The upper ball bearing of a turbomolecular pump's spindle, 28 mm across and 8 mm wide, needs a holder that lets rubber damp the rotor's unbalance at 48,000 rpm. With heights from the bearing's underside, the holder stands in a 34 mm bore of an aluminium tower, whose shoulder lies at −4.2 mm; two rubber rings of 31.5 × 1.5 mm go between holder and bore, a third of 28 × 2 mm lies beneath in a pocket with its floor at −5.8 mm, and through the middle turn a 16 mm tube and the bearing's inner ring, 17.1 mm across. The outer ring must be free to slide, its heat has to reach the tower through grease, 30 to 66 N press down depending on the pump's position, and 1,000 a year will run in clean purge gas.

Rubber should carry the bearing, with metal close by as a stop. The cup is therefore 33.8 mm across, which leaves 0.1 mm all round in the tower; grease in that thin gap carries the heat. Two grooves, 6 mm apart, keep the cup from tilting. Each leaves 1.3 mm for a 1.5 mm cord, a squeeze of 13%. The flat foot rests on the third ring, 0.2 mm above the tower's shoulder.

I turn the cup from 304 stainless, which needs no coating in vacuum, and grind the bearing seat to 28.008 mm, so that the outer ring slides. That ring stands on a ledge between 25 and 28 mm. Inside the ledge the floor lies 1 mm deeper, clear of the turning inner ring. The hole in the floor is 16.8 mm, 0.4 mm clear of the tube all round. With 12 mm of height the cup ends level with the bearing.

The part in build123d (millimetres):

```python
"""Bearing cup. Floats in the tower on two damping rings and a cushion. Vacuum grease between the rings damps it and carries its heat.
Heights here count from the cup's foot, 4 mm below the bearing's underside."""

from build123d import *

BEARING_OD = 28
BEARING_W = 8
RACE_R = BEARING_OD / 2 + 0.004
SEAT_R, CUP_LIP, LIP_R, FLOAT, SEAL_GAP = 17, 4, 12.5, 0.1, 0.4
QUILL_R = 8
GLAND = {1.5: (2.1, 1.3), 2: (2.7, 1.55), 2.5: (3.4, 1.9)}  # O-ring cord: width and depth of its room
DAMPERS = (3, 9)
CUT = Mode.SUBTRACT


def section(outside, inside):
    """Half section of a turned piece, between two contours that both rise."""
    with BuildSketch(Plane.XZ) as sketch:
        Polygon(*outside, *reversed(inside), align=None)
    return sketch.sketch


def band(r0, r1, z0, z1):
    return section([(max(r0, r1), z0), (max(r0, r1), z1)], [(min(r0, r1), z0), (min(r0, r1), z1)])


def gland(mouth, floor, z, cord):
    """A turned O-ring groove about the height z."""
    return mouth, floor, z - GLAND[cord][0] / 2, z + GLAND[cord][0] / 2


CUP_H = CUP_LIP + BEARING_W
CUP_OUT = [(SEAT_R - FLOAT, 0), (SEAT_R - FLOAT, CUP_H)]
CUP_IN = [(QUILL_R + SEAL_GAP, 0), (QUILL_R + SEAL_GAP, CUP_LIP - 1), (LIP_R, CUP_LIP - 1), (LIP_R, CUP_LIP), (RACE_R, CUP_LIP), (RACE_R, CUP_H)]
CUP_GROOVES = [gland(SEAT_R, SEAT_R - GLAND[1.5][1], z, 1.5) for z in DAMPERS]

with BuildPart() as cup:
    revolve(section(CUP_OUT, CUP_IN))
    for groove in CUP_GROOVES:
        revolve(band(*groove), mode=CUT)

result = cup.part
```
